In a soldering robot a vertical shaft turns freely while a lift carriage raises and lowers it. This arm joins the two. Datum: shaft axis and the carriage's top face; y points back to the carriage.

- Carriage top: x ±13.5, y 27 to 44, with M4 threads at (±6, 36).
- The shaft's top end runs in a ball bearing, 22 mm outside and 7 wide, whose outer ring the arm holds. The shaft is 10 mm thick below it.
- A separate plate will close the bearing's seat.
- Normal load 20 N downward. If the carriage hits an end stop, 400 N up or down.
- A motor mount stands at x 17.
- The bearing must not rattle or tilt.
- 300 a year.

A short, stiff bracket with one accurate bore is a milling job, in 6061 plate.

The bearing drops in from above onto a ledge: a 22 mm seat, 6.8 ± 0.05 mm deep, over a 19 mm hole. The tool's weight therefore rests on solid metal, and only upward knocks reach the closing plate, which has two M3 threads at y ±15. A small chamfer leads the bearing in. The seat is shallower than the bearing's 7 mm because a 608 may be up to 0.12 mm narrower than that: in a 7 mm seat the plate could meet the arm before it grips the ring, and the bearing would rattle. In this one the ring always stands 0.03 to 0.25 mm proud, and the plate clamps it.

The arm is 27 mm wide, as wide as the carriage's top, which leaves 3.5 mm to the motor mount. At 12 mm thick it keeps 5.2 mm under the bearing. Pushed down, it bends most at the carriage's edge, 27 mm from the shaft: 400 × 27 = 10,800 N mm on 27 × 12² / 6 = 648 mm³, or 17 MPa.

Two M4 screws hold it. Pushed up, it pries about the carriage's rear edge: 400 × 44 / 8 = 2,200 N, or 1,100 N on each screw. The worst section is then through the screw holes, 36 mm from the shaft: 400 × 36 = 14,400 N mm on (27 − 2 × 4.5) × 12² / 6 = 432 mm³, or 33 MPa, where 6061-T6 yields at about 240. The front corners are rounded to 10 mm round the bearing.

The part in OpenSCAD (millimetres):

```openscad
// Lift arm.

$fn = 96;

CLEAR_4 = 4.5;
BLOCK_TOP = 13;
WEB_T = 8;
SHAFT = [-18, -75];
ARM_T = 12;
ARM_SCREW_Y = -18;
ARM_SCREW_X = 6;
KEEPER_HOLE = 15;
SLIDE_STEP_Y = -10;
SLIDE_Y = -WEB_T - BLOCK_TOP;
B608 = [8, 12.5, 22, 7];
SEAT_DEPTH = 6.8;  // +-0.05: even the narrowest 608, 6.88 wide, stands proud for the plate to clamp

ARM_W = 27;
ARM_LOW = -20;
ARM_HIGH = SLIDE_Y - SHAFT[1] + SLIDE_STEP_Y;
LOW_R = 10;
HIGH_R = 1;
BORE = 19;
KEEPER_D = 3;
SEAT_CHAMFER = 0.3;
eps = 0.01;

module outline() {
    hull()
        for (side = [-1, 1]) {
            translate([side * (ARM_W / 2 - LOW_R), ARM_LOW + LOW_R]) circle(LOW_R);
            translate([side * (ARM_W / 2 - HIGH_R), ARM_HIGH - HIGH_R]) circle(HIGH_R);
        }
}

module bearing_seat() {
    translate([0, 0, ARM_T - SEAT_DEPTH])
        cylinder(d = B608[2], h = SEAT_DEPTH + eps);
    translate([0, 0, ARM_T - SEAT_CHAMFER])
        cylinder(r1 = B608[2] / 2, r2 = B608[2] / 2 + SEAT_CHAMFER + eps, h = SEAT_CHAMFER + eps);
}

difference() {
    linear_extrude(ARM_T)
        difference() {
            outline();
            circle(d = BORE);
            for (y = [-KEEPER_HOLE, KEEPER_HOLE])
                translate([0, y]) circle(d = KEEPER_D);
            for (x = [-ARM_SCREW_X, ARM_SCREW_X])
                translate([x, SLIDE_Y + ARM_SCREW_Y - SHAFT[1]]) circle(d = CLEAR_4);
        }
    bearing_seat();
}
```
